Unfiltered water must not slip between a pool robot's filter canister and its lid. A seal is needed on the canister's rim.

Datum: the rim's top and outer face, in mm.
- The rim is a thin upright wall, 1.7 thick, with at least 5.5 of free height.
- In plan it is 214 × 198 with corners of radius 16. The rear side has a round notch of radius 55, centred 3 behind the middle of that side.
- The shut lid brings down a rib, 1.6 wide, over the rim's middle. It stops 3.3 above the rim.
- An inner basket is lifted out past it often. Its wall stands 5.3 inside the rim's outer face and must not rub.
- The seal stays on the canister when that is lifted out and hosed down.
- The lid is shut by hand, so it must yield easily.
- Pool water, 13 to 35 °C.
- 40,000 a year.

A hand must close the lid, so the seal is soft closed-cell foam, which also doesn't soak up dirty water. It is pressed in a mould as one loop. A strip cut to length would leave a joint, and would have to be bent round the notch.

The section is 7.4 mm wide and 10 mm high. The upper 5 mm stands above the rim, and the lid's rib sinks 1.7 mm into it, a squeeze of 34 %. That leaves room for some unevenness in lid and rim.

The lower 5 mm has a groove 1.2 mm wide. On the 1.7 mm wall it has to stretch, so it grips without glue and can be pulled off and replaced. The flanks beside the groove are 3.1 mm thick. On the inside the foam as moulded ends 4.7 mm from the rim's outer face, 0.6 mm short of the basket. The wall spreads the groove by 0.5 mm and can push this flank in by half of that, so the basket passes with about 0.35 mm to spare.

The part in CadQuery (millimetres):

```python
"""Rim seal. Closed-cell foam.

z is up. The canister's rim has its top at z = 242 and its outer face at x = -107 and 107, y = -82 (rear) and 116.
In the names below, BASKET is the canister and UPSTAND its rim.
"""

import cadquery as cq

PUMP_Y = -85
WELL_TOP = 224
BASKET_X = 107
BASKET_FRONT = 116
BASKET_BACK = -82
BASKET_NOTCH = 55
BASKET_WALL = 2
UPSTAND_TOP = WELL_TOP + 18
SEAL_TOP = UPSTAND_TOP + 5
SEAL_GRIP = 5
SEAL_LIP = 2.7


def basket_plan(inset, z0, z1):
    """The outline of the canister's rim with its round notch, set in by inset, from z0 to z1."""
    notch = (
        cq.Workplane("XY", origin=(0, PUMP_Y, z0))
        .circle(BASKET_NOTCH + inset)
        .extrude(z1 - z0)
    )
    return (
        cq.Workplane("XY", origin=(0, (BASKET_FRONT + BASKET_BACK) / 2, z0))
        .rect(2 * (BASKET_X - inset), BASKET_FRONT - BASKET_BACK - 2 * inset)
        .extrude(z1 - z0)
        .edges("|Z")
        .fillet(16 - inset)
        .cut(notch)
    )


foot = UPSTAND_TOP - SEAL_GRIP
seal = basket_plan(-SEAL_LIP, foot, SEAL_TOP).cut(basket_plan(BASKET_WALL + SEAL_LIP, foot, SEAL_TOP))

# a groove that grips the canister's rim
groove = basket_plan(0.4, foot, UPSTAND_TOP).cut(basket_plan(BASKET_WALL - 0.4, foot, UPSTAND_TOP))

result = seal.cut(groove)
```
